We need the hand-removable left part of a battery module's front. It hides a steel door and lets air in. 4,000 a year, indoors.

Sizes: back from the front face, x from the case's centre line, up or down from mid-height.
- Fill x -216.5 to 112, 86.5 mm high, 30 mm deep.
- The door is 28.8 to 30 back, 82 mm high about mid-height, and runs from x -214 to 214. Its openings, width x height: two of 7.6 x 5 at x -208.5, outer edges 26.8 up and down; one of 4 x 16.4 at x -184; two of 10 x 2.4 at x 103, 25.2 up and 18 down.
- Batteries begin 33.4 back behind the middle opening; behind the others it is free up to 36.8 back.
- The fixed bezel at the right has pockets in its edge, 30 up and down, 13.6 high, front edge 21.8 back.
- One finger at the left end frees it at 15 to 40 N; it then swings about its right end.
- Type label, 43 x 4.5 mm, lower right.

Snap arms that bend at every battery change call for a tough plastic, so this is moulded in PC-ABS, in a V0 grade because batteries lie behind it. The face is 2.5 mm thick, the walls 2 mm.

Air enters through slots of 12.5 x 4.8 mm, 7.2 mm apart in height. That leaves lands of 2.4 mm, and the snap arms and pegs stand on these. The slot beside each arm lets a blade of the mould shape its hook, so no slide is needed there.

Two tongues at the right hook into the bezel and act as the hinge. Two pegs and a 16 mm blade find the door's slots and fix the height.

At the left, each hook grips the door by 1.4 mm with a 45° slope. Ribs brace the arms up to 10.5 mm, which leaves about 21 mm to bend: some 8 N sideways each. With friction of 0.3 the pair lets go at about 30 N, to be tested. A notch 26 mm high takes the finger.

The model, in CadQuery:

```python
"""Grille. Face on z = 0, depth along +z; x from the case's centre line, y down from mid-height."""

import math

import cadquery as cq

WIDTH = 433
HEIGHT = 86.5
SIDE, MID = WIDTH / 2, HEIGHT / 2
FRONT = 30  # depth of the bezels
T = 1.2
DOOR_Y = FRONT - T
DOOR_H = 82
SPLIT_X, SPLIT_GAP = 112, 0.2
GRILLE_X = (-SIDE, SPLIT_X - SPLIT_GAP / 2)
WALL, FACE, DRAFT, EDGE = 2, 2.5, 0.6, 0.6
SLOT_W, SLOT_H, SLOT_DRAFT = 12.5, 4.8, 3
COLUMNS, ROWS, COLUMN_PITCH, ROW_PITCH = 21, 11, 15.5, 7.2
LABEL_COLUMNS, LABEL_DEPTH = 3, 0.5
NOTCH_X, NOTCH_R, NOTCH_DEPTH, NOTCH_RIM = -213.5, 13, 14, 2.5
TONGUE_Y, TONGUE_W, TONGUE_Z, TONGUE_L, TONGUE_H = 30, 12, 22, 5, 2.5
BITE_W, BITE_Z = 38, 22  # cut-out between the tongues
PEG_X, PEG_Y, PEG_W, PEG_T, PEG_END = 105, (-3.5 * ROW_PITCH, 2.5 * ROW_PITCH), 4.4, 2.4, 36
ARM_X = -208.5
ARM_Y = 3.5 * ROW_PITCH
ARM_W = 7
ARM_END = 36.5
ARM = [(24, FACE), (26.4, FACE), (26.7, FRONT), (28.2, FRONT + 1.5), (28.1, FRONT + 2), (26, ARM_END), (24.5, ARM_END)]
RIB_X, RIB_Z, BLADE_W, BLADE_END = sum(GRILLE_X) / 2 - 8.5 * COLUMN_PITCH, 10.5, 16, 33
BOTH = (-1, 1)


def bezel_block(span, inset=0, start=0):
    """The drafted outside of a bezel; with an inset, its hollow."""
    front = cq.Plane(origin=(sum(span) / 2, 0, FRONT), xDir=(1, 0, 0), normal=(0, 0, -1))
    block = (
        cq.Workplane(front)
        .rect(span[1] - span[0] - 2 * inset, HEIGHT - 2 * inset)
        .extrude(FRONT - start, taper=DRAFT)
    )
    if inset:
        block = block.edges("not >Z").fillet(WALL / 4)
    return block


def bezel_shell(span, cutouts):
    """A hollow bezel. Cut-outs (y, width, z) in its wall at the split are open to the back; the last one clears the door."""
    shell = bezel_block(span).faces("<Z").edges().chamfer(EDGE).cut(bezel_block(span, WALL, FACE))
    for y, width, z in cutouts:
        top = width / 2
        bottom = top - (FRONT - z) * math.tan(math.radians(SLOT_DRAFT))
        cutout = (
            cq.Workplane("YZ", origin=(SPLIT_X, 0, 0))
            .polyline([(y - bottom, z), (y + bottom, z), (y + top, FRONT), (y - top, FRONT)])
            .close()
            .extrude(2 * WALL, both=True)
        )
        shell = shell.cut(cutout)
    return shell


def finger_notch():
    return (
        cq.Workplane("XY", origin=(NOTCH_X - NOTCH_R / 2, 0, 0))
        .slot2D(3 * NOTCH_R, 2 * NOTCH_R)
        .extrude(NOTCH_DEPTH, taper=1)
    )


def drafted_plate(x, width, profile):
    """A plate with a (y, z) profile, its two sides drafted from the face up."""
    foot = width / 2
    tip = foot - (ARM_END - FACE) * math.tan(math.radians(DRAFT))
    sides = (
        cq.Workplane("XZ")
        .polyline([(x - foot, FACE), (x + foot, FACE), (x + tip, ARM_END), (x - tip, ARM_END)])
        .close()
        .extrude(MID, both=True)
    )
    plate = cq.Workplane("YZ", origin=(x, 0, 0)).polyline(profile).close().extrude(foot, both=True)
    return plate.intersect(sides)


columns = [sum(GRILLE_X) / 2 + (k - COLUMNS // 2) * COLUMN_PITCH for k in range(COLUMNS)]
rows = [(k - ROWS // 2) * ROW_PITCH for k in range(ROWS)]
label = [(x, rows[-1]) for x in columns[-LABEL_COLUMNS:]]
notched = [(columns[0], y) for y in rows if abs(y) < NOTCH_R + NOTCH_RIM]
slots = (
    cq.Workplane("XY")
    .pushPoints([(x, y) for x in columns for y in rows if (x, y) not in label + notched])
    .rect(SLOT_W, SLOT_H)
    .extrude(FACE, taper=SLOT_DRAFT)
)
arm = drafted_plate(ARM_X, ARM_W, ARM)
blade_half = [(MID - WALL / 2, FACE), (MID - WALL / 2, RIB_Z), (BLADE_W / 2, DOOR_Y - 0.5), (BLADE_W / 2, BLADE_END - 2),
              (BLADE_W / 2 - 1.2, BLADE_END)]
blade = drafted_plate(RIB_X, WALL, blade_half + [(-y, z) for y, z in reversed(blade_half)])

grille = bezel_shell(GRILLE_X, [(0, BITE_W, BITE_Z), (0, DOOR_H + 0.4, DOOR_Y - 0.2)])
short_slots = (
    cq.Sketch()
    .push([notched[0], notched[-1]])
    .rect(SLOT_W, SLOT_H)
    .reset()
    .push([(NOTCH_X, 0)])
    .circle(NOTCH_R + NOTCH_RIM, mode="s")
    .reset()
)
grille = grille.cut(cq.Workplane("XY").placeSketch(short_slots).extrude(FACE, taper=SLOT_DRAFT))
grille = grille.cut(
    cq.Workplane("XY", origin=(*label[1], 0))
    .rect((LABEL_COLUMNS - 1) * COLUMN_PITCH + SLOT_W, SLOT_H)
    .extrude(LABEL_DEPTH)
)
grille = grille.cut(finger_notch())

# tongues that hook into the right bezel
tongues = (
    cq.Workplane("YZ", origin=(GRILLE_X[1] - SPLIT_GAP, 0, 0))
    .pushPoints([(hand * TONGUE_Y, TONGUE_Z + TONGUE_L / 2) for hand in BOTH])
    .rect(TONGUE_W, TONGUE_L)
    .extrude(TONGUE_H + SPLIT_GAP)
)
grille = grille.union(tongues).faces(">X").edges("|Y").chamfer(EDGE)

# pegs that find the door's slots
pegs = (
    cq.Workplane("XY", origin=(0, 0, FACE))
    .pushPoints([(PEG_X, y) for y in PEG_Y])
    .rect(PEG_W, PEG_T)
    .extrude(PEG_END - FACE, taper=DRAFT)
)
grille = grille.union(pegs).faces(">Z").edges("|Y").fillet(1.5)

# webs from the pegs to the wall
web_l = GRILLE_X[1] - WALL / 2 - PEG_X
webs = (
    cq.Workplane("XY", origin=(0, 0, FACE))
    .pushPoints([(PEG_X + web_l / 2, y) for y in PEG_Y])
    .rect(web_l, 1.6)
    .extrude(BITE_Z - WALL - FACE, taper=DRAFT)
)
grille = grille.union(webs)

# a blade holds the left end in the door, and ribs brace the roots of the snap arms
grille = grille.union(blade).union(arm).union(arm.mirror("XZ"))
rib_l = RIB_X + SIDE - WALL / 2
ribs = (
    cq.Workplane("XY", origin=(0, 0, FACE))
    .pushPoints([(RIB_X - rib_l / 2, hand * ARM_Y) for hand in BOTH])
    .rect(rib_l, WALL)
    .extrude(RIB_Z - FACE, taper=DRAFT)
)
grille = grille.union(ribs).cut(slots)

result = grille
```
